This flat plate is the backbone of a small racing quadcopter. Everything else is fixed to it. Datum: its centre, with y toward the rear.

- Four motors, 27.9 mm across, at (±67.2, ±67.2). Their M3 threads lie on the x and y lines through each axis, 16 mm apart on one line and 19 mm on the other, either way round.
- On each motor axis, a 6 mm clip turns just below the motor's foot.
- M3 screws for circuit boards at (±15.25, ±15.25), and for 5 mm posts at (±9, ±22.5).
- A 15 mm strap round the middle holds a 35 mm wide battery below.
- Two 3.4 mm battery leads at x = ±4 need an anchorage for a 2.5 mm cable tie at y = 30.5.
- Each motor lifts 9 N. Sideways knocks on the motors are common.
- It must insulate and let radio through.
- 1,000 a year.

Insulation and radio rule out metal and carbon fibre, so I rout the plate from 3 mm phenolic laminate. It's less stiff than carbon, and crash strength needs testing.

The arms are 18 mm wide. At the board-screw hole, 73 mm from the motor, 9 N gives 9 x 73 / (14.8 x 3² / 6) = 30 MPa, about a third of the laminate's strength. Curved braces 8 mm wide tie neighbouring motor pads together, so a sideways knock is shared.

Each pad has four radial slots, which take a screw 8 or 9.5 mm from the axis. Either motor direction therefore fits. A 7.5 mm hole clears the turning clip by 0.75 mm all round.

The waist is 38 mm wide, so the strap runs outside the 35 mm battery. At the rear, an 11 mm tail widens to 15.6 mm at its end, which stops the cable tie from slipping off. The tail's 1.1 mm corners admit a 2 mm cutter.

The part in FreeCAD (millimetres):

```python
"""Main plate."""

import math
import FreeCAD as App
import Part
from FreeCAD import Vector

DIAGONAL = 190
MOTOR_XY = DIAGONAL / 2 / math.sqrt(2)
PLATE_T = 3
ARM_W, WAIST_W, WAIST_R = 18, 38, 5
BRACE_W, BRACE_IN, BRACE_R = 8, 61.3, 218  # width, nearest point to the centre, radius of that edge
PAD_R, SCALLOPS, SCALLOP_R, SCALLOP_AT, SCALLOP_STEP = 15.8, 4, 4.5, 18.4, 45
WINDOW_R, CORNER_R = 2, 1.5
CLIP_HOLE_D = 7.5
M3_HOLE = 3.2
MOTOR_HOLES = (16, 19)  # 16 x 19 motor foot, M3
STACK_PITCH = 30.5  # 30.5 flight-stack square, M3
POST_X, POST_Y, POST_LOBE_R = 9, 22.5, 4
TAIL_W, TAIL_END, TAIL_HEAD, TAIL_R = 11, 36, (15.6, 3), 1.1  # carries the battery lead
SIDES = (-1, 1)
QUARTERS = (0, 90, 180, 270)
ORIGIN, Z = Vector(0, 0, 0), Vector(0, 0, 1)


def turned(point, angle):
    c, s = math.cos(math.radians(angle)), math.sin(math.radians(angle))
    return point[0] * c - point[1] * s, point[0] * s + point[1] * c


def uprights(shape):
    """The edges that run through the plate's thickness."""
    return [e for e in shape.Edges if e.BoundBox.ZLength > PLATE_T / 2]


def near(shape, *points):
    """The upright edges of a shape that lie nearest to the points."""
    edges = uprights(shape)
    return [min(edges, key=lambda e: math.hypot(e.CenterOfMass.x - x, e.CenterOfMass.y - y)) for x, y in points]


def disc(radius, x, y):
    return Part.makeCylinder(radius, PLATE_T, Vector(x, y, 0))


def slot(spacing, radius):
    """A slot along x, centred on the origin; spacing is between the centres of its ends."""
    h = spacing / 2
    wire = Part.Wire([
        Part.LineSegment(Vector(-h, -radius, 0), Vector(h, -radius, 0)).toShape(),
        Part.Arc(Vector(h, -radius, 0), Vector(h + radius, 0, 0), Vector(h, radius, 0)).toShape(),
        Part.LineSegment(Vector(h, radius, 0), Vector(-h, radius, 0)).toShape(),
        Part.Arc(Vector(-h, radius, 0), Vector(-h - radius, 0, 0), Vector(-h, -radius, 0)).toShape(),
    ])
    return Part.Face(wire).extrude(Vector(0, 0, PLATE_T))


def motor_pad():
    """A round pad with scallops on its outer (+x) side."""
    pad = disc(PAD_R, 0, 0).rotated(ORIGIN, Z, 180)  # seam on the inner side
    angles = [SCALLOP_STEP * (i - (SCALLOPS - 1) / 2) for i in range(SCALLOPS)]
    pad = pad.cut([disc(SCALLOP_R, *turned((SCALLOP_AT, 0), a)) for a in angles])
    return pad.makeFillet(CORNER_R, [e for e in uprights(pad) if abs(e.CenterOfMass.y) > 1])


def window(waist, posts=()):
    """The opening between two arms and their brace, on the +x side; it ends at the body's waist, and round the posts if it has any."""
    apex = ARM_W / math.sqrt(2)
    points = [
        Vector(waist, apex - waist, 0),
        Vector(DIAGONAL / 2, apex - DIAGONAL / 2, 0),
        Vector(DIAGONAL / 2, DIAGONAL / 2 - apex, 0),
        Vector(waist, waist - apex, 0),
    ]
    opening = Part.Face(Part.makePolygon(points + points[:1])).extrude(Vector(0, 0, PLATE_T))
    opening = opening.cut([disc(BRACE_R, BRACE_IN + BRACE_R, 0), *posts]).removeSplitter()
    opening = opening.makeFillet(WINDOW_R, [e for e in uprights(opening) if e.CenterOfMass.x > BRACE_IN])
    # at y = POST_X the lobes run smoothly into the bridge between the posts
    waist_edges = [
        e for e in uprights(opening)
        if e.CenterOfMass.x < BRACE_IN / 2 and abs(abs(e.CenterOfMass.y) - POST_X) > 0.1
    ]
    return opening.makeFillet(WAIST_R, waist_edges)


STACK_HOLES = [(x * STACK_PITCH / 2, y * STACK_PITCH / 2) for x in SIDES for y in SIDES]
POST_HOLES = [(x * POST_X, y * POST_Y) for x in SIDES for y in SIDES]

plate = Part.makeBox(DIAGONAL, 2 * MOTOR_XY, PLATE_T, Vector(-DIAGONAL / 2, -MOTOR_XY, 0))
plate = plate.fuse(Part.makeBox(2 * MOTOR_XY, DIAGONAL, PLATE_T, Vector(-MOTOR_XY, -DIAGONAL / 2, 0))).removeSplitter()

# the braces' outer edges
brace_edge = disc(BRACE_R - BRACE_W, BRACE_IN + BRACE_R, 0)
plate = plate.cut([brace_edge.rotated(ORIGIN, Z, angle) for angle in QUARTERS])

pad = motor_pad().translated(Vector(DIAGONAL / 2, 0, 0))
plate = plate.fuse([pad.rotated(ORIGIN, Z, 45 + angle) for angle in QUARTERS]).removeSplitter()
roots = [turned((MOTOR_XY + 10, side * (MOTOR_XY - 12)), angle) for side in SIDES for angle in QUARTERS]
plate = plate.makeFillet(WAIST_R, near(plate, *roots))

# windows: plain at the sides, round two posts at the front, round the bridged posts at the tail
side_window = window(WAIST_W / 2)
lobes = [disc(POST_LOBE_R, POST_Y, side * POST_X).rotated(Vector(POST_Y, side * POST_X, 0), Z, 180) for side in SIDES]
front_window = window(POST_Y, lobes)
bridge = slot(2 * POST_X, POST_LOBE_R).rotated(ORIGIN, Z, 90).translated(Vector(POST_Y, 0, 0))
tail_window = window(POST_Y, [bridge])
plate = plate.cut([
    side_window,
    side_window.rotated(ORIGIN, Z, 180),
    front_window.rotated(ORIGIN, Z, 270),
    tail_window.rotated(ORIGIN, Z, 90),
])

# the tail's head keeps the cable tie on
tail_l = TAIL_END - POST_Y + 1
tail = Part.makeBox(TAIL_W, tail_l, PLATE_T, Vector(-TAIL_W / 2, TAIL_END - tail_l, 0))
head = Part.makeBox(TAIL_HEAD[0], TAIL_HEAD[1], PLATE_T, Vector(-TAIL_HEAD[0] / 2, TAIL_END - TAIL_HEAD[1], 0))
plate = plate.fuse([tail, head]).removeSplitter()
tail_corners = []
for side in SIDES:
    tail_corners += [
        (side * TAIL_HEAD[0] / 2, TAIL_END),
        (side * TAIL_HEAD[0] / 2, TAIL_END - TAIL_HEAD[1]),
        (side * TAIL_W / 2, TAIL_END - TAIL_HEAD[1]),
        (side * TAIL_W / 2, POST_Y + POST_LOBE_R),
    ]
plate = plate.makeFillet(TAIL_R, near(plate, *tail_corners))

holes = [disc(M3_HOLE / 2, x, y) for x, y in STACK_HOLES + POST_HOLES]
motor_slot = slot((MOTOR_HOLES[1] - MOTOR_HOLES[0]) / 2, M3_HOLE / 2).translated(Vector(sum(MOTOR_HOLES) / 4, 0, 0))
for x in SIDES:
    for y in SIDES:
        holes.append(disc(CLIP_HOLE_D / 2, x * MOTOR_XY, y * MOTOR_XY))
        for angle in QUARTERS:
            holes.append(motor_slot.rotated(ORIGIN, Z, angle).translated(Vector(x * MOTOR_XY, y * MOTOR_XY, 0)))
plate = plate.cut(holes)

result = plate.removeSplitter()
Part.show(result)
```
